The customer's arm bolts straight to this rotating hub with six M3 screws on a 20.5 mm circle, at 30° and every 60°, and a 6 mm centring pin, and loads it with 17 N m, 1,150 N axial, 300 N radial and 6.6 N m tilting. Taking the bearing's ball plane as 0 and the output side as plus, the arm's face lies at 7.5 mm, a seal needs a 25 mm track from 2.9 to 4.9 mm, the outer ring's bore is 28.6 mm up to 2.5 mm and 27.2 mm to 2.9 mm, and twenty 3 mm balls run on a 27.5 mm circle at 35°. Below 0 follow a separate half of the inner race, 2.5 mm thick with a 6.5 mm bore, a cup to be centred by its 6 mm bore down to -4 mm, and a plate with a 6.1 mm bore to -6 mm; six M3 screws on an 11.6 mm circle at 0° and every 60° come up to 4 mm, two 2 mm dowels on a 12.8 mm circle at 90° and 270° reach 4.5 mm, and the year needs 1,200.

The balls can run directly in the hub, which saves a ring and keeps the arm's flange true to the bearing. That decides for 100Cr6, turned from both ends with stock for grinding. Only the rim is hardened, so the drilled and tapped middle stays tough; track, seats and faces are then ground true to each other.

The hub carries the output half of the race, with a groove of 1.56 mm radius and a shoulder at 26.4 mm, which reaches 67° for the tilted contact. The axial load gives 1,150/(20 × sin 35°) = 100 N a ball. Above it, the rim steps down to 25 mm for the seal.

A 6.51 mm seat presses into the other half of the race, and a 5.99 mm pilot below it centres the cup. The arm's threads are 5 mm deep and the cup's 4.8 mm; they lie on different circles, so they pass each other. The centring hole is 4 mm deep.

The model, in FreeCAD:

```python
"""Output hub. Output flange and half of the inner race; z = 0 is the ball plane."""

from math import cos, radians, sin, tan
import FreeCAD as App
import Part
from FreeCAD import Vector

MOUNT_Y = 37.5
SPIGOT_H = 3
EDGE = 0.5
LEAD = 0.3  # lead-in chamfer
BREAK = 0.2
DOWEL_D = 2  # m6: a light drive in the hub's H7 holes, and shut in at both ends
CUP_Y, CUP_L = 13, 20
CUP_BOSS_T = 1.5
CUP_HOLE = 6
CUP_PCD = 11.6
CUP_M = 3
CUP_SCREW_ANGLES = range(0, 360, 60)
CUP_DOWEL_PCD = 12.8
CUP_DOWEL_ANGLES = (90, 270)
CUP_DOWEL_SUNK = 4.5
CLAMP_T = 2
RACE_PCD = 27.5
BALL_D = 3
CONFORMITY, CONTACT_ANGLE = 0.52, 35
HUB_LAND_D = 26.4
INNER_RING_W, INNER_RING_BORE = 2.5, 6.5
HUB_SEAT_D, HUB_PILOT_D = INNER_RING_BORE + 0.01, CUP_HOLE - 0.01  # a press fit for the inner race ring, a pilot for cup and clamp plate
LIP_T = 0.4
OUTPUT_Y, OUTPUT_D = 43, 25
OUTPUT_PCD, OUTPUT_M, OUTPUT_THREAD = 20.5, 3, 5  # size 11 output flange: 6 x M3 on 20.5
OUTPUT_ANGLES = range(30, 390, 60)
CENTRING_D, CENTRING_DEPTH = 6, 4
CUP_THREAD = 4.8
OUTPUT_SEAL_W = 2
OUTPUT_SEAL_SUNK = 0.1
PITCH = {2: 0.4, 3: 0.5, 4: 0.7}
THREAD_MOUTH = 0.1
DRILL_POINT = 140
REAM_STOCK, REAM_ROOM = 0.2, 0.6
POCKET_Y = CUP_Y + CUP_L
CUP_FLOOR_Y = POCKET_Y - CUP_BOSS_T
RACE_Y = POCKET_Y + INNER_RING_W
HUB_SEAT_L = INNER_RING_W - BREAK
HUB_PILOT_L = RACE_Y - CUP_FLOOR_Y + CLAMP_T - BREAK
SPIGOT_Y = MOUNT_Y + SPIGOT_H
OUTPUT_SEAL_Y = SPIGOT_Y - OUTPUT_SEAL_SUNK - OUTPUT_SEAL_W
LAND_Y = OUTPUT_SEAL_Y - LIP_T


def polar(d, angle):
    return d / 2 * cos(radians(angle)), d / 2 * sin(radians(angle))


def on_circle(tool, d, angles, z, facing=1):
    """Copies of a tool on a bolt circle, on a face that looks along +z or -z."""
    turn = App.Rotation(Vector(1, 0, 0), 0 if facing > 0 else 180)
    return [tool.transformed(App.Placement(Vector(*polar(d, a), z), turn).toMatrix()) for a in angles]


def revolved(*corners):
    """A round piece, from its half section through corners given as (diameter, z)."""
    points = [Vector(d / 2, 0, z) for d, z in corners]
    section = Part.Face(Part.makePolygon(points + points[:1]))
    return section.revolve(Vector(0, 0, 0), Vector(0, 0, 1), 360)


def rims(part, *corners):
    """The round edges about the axis at these (diameter, z)."""
    circles = [e for e in part.Edges if isinstance(e.Curve, Part.Circle)]
    return [e for e in circles for d, z in corners if abs(e.Curve.Radius - d / 2) < 1e-4 and (e.Curve.Center - Vector(0, 0, z)).Length < 1e-4]


def point_length(d):
    return d / 2 / tan(radians(DRILL_POINT / 2))


def blind_hole(d, depth, drill, drilled, mouth=0):
    """A hole down from z = 0: d to its depth, the drill's size below that, and the drill's point."""
    rim = [(d + 2 * mouth, 0), (d, -mouth)] if mouth else [(d, 0)]
    return revolved((0, 0), *rim, (d, -depth), (drill, -depth), (drill, -drilled), (0, -drilled - point_length(drill)))


def tap_drill_depth(m, thread):
    return thread + 2 * PITCH[m]


def tapped_hole(m, thread, mouth=0):
    return blind_hole(m, thread, m - PITCH[m], tap_drill_depth(m, thread), mouth)


def reamed_hole(d, depth, mouth=0):
    return blind_hole(d, depth, d - REAM_STOCK, depth + REAM_ROOM, mouth)


def track_centre(side, flank):
    """Centre (radius, z from the ball plane) of one flank of a gothic-arch track; side -1 is the inner race, +1 the outer."""
    offset = (CONFORMITY - 0.5) * BALL_D
    return RACE_PCD / 2 - side * offset * cos(radians(CONTACT_ANGLE)), -flank * offset * sin(radians(CONTACT_ANGLE))


face, land = OUTPUT_Y - RACE_Y, LAND_Y - RACE_Y
hub = revolved((0, -HUB_PILOT_L), (HUB_PILOT_D, -HUB_PILOT_L), (HUB_PILOT_D, -HUB_SEAT_L), (HUB_SEAT_D, EDGE - HUB_SEAT_L), (HUB_SEAT_D, 0),
               (HUB_LAND_D, 0), (HUB_LAND_D, land), (OUTPUT_D, land), (OUTPUT_D, face), (CENTRING_D, face), (CENTRING_D, face - CENTRING_DEPTH),
               (0, face - CENTRING_DEPTH))
hub = hub.makeChamfer(EDGE, rims(hub, (HUB_PILOT_D, -HUB_PILOT_L)))
hub = hub.makeFillet(LEAD, rims(hub, (HUB_SEAT_D, 0)))
hub = hub.makeChamfer(LEAD, rims(hub, (OUTPUT_D, face), (CENTRING_D, face)))

# the hub lies above the ball plane here, so it carries only the upper flank of the track
track_r, track_z = track_centre(-1, 1)
hub = hub.cut(Part.makeTorus(track_r, CONFORMITY * BALL_D, Vector(0, 0, track_z), Vector(0, 0, 1)))

holes = on_circle(tapped_hole(OUTPUT_M, OUTPUT_THREAD, THREAD_MOUTH), OUTPUT_PCD, OUTPUT_ANGLES, face)
holes += on_circle(tapped_hole(CUP_M, CUP_THREAD), CUP_PCD, CUP_SCREW_ANGLES, 0, -1)
holes += on_circle(reamed_hole(DOWEL_D, CUP_DOWEL_SUNK), CUP_DOWEL_PCD, CUP_DOWEL_ANGLES, 0, -1)
hub = hub.cut(holes)

result = hub
Part.show(result)
```
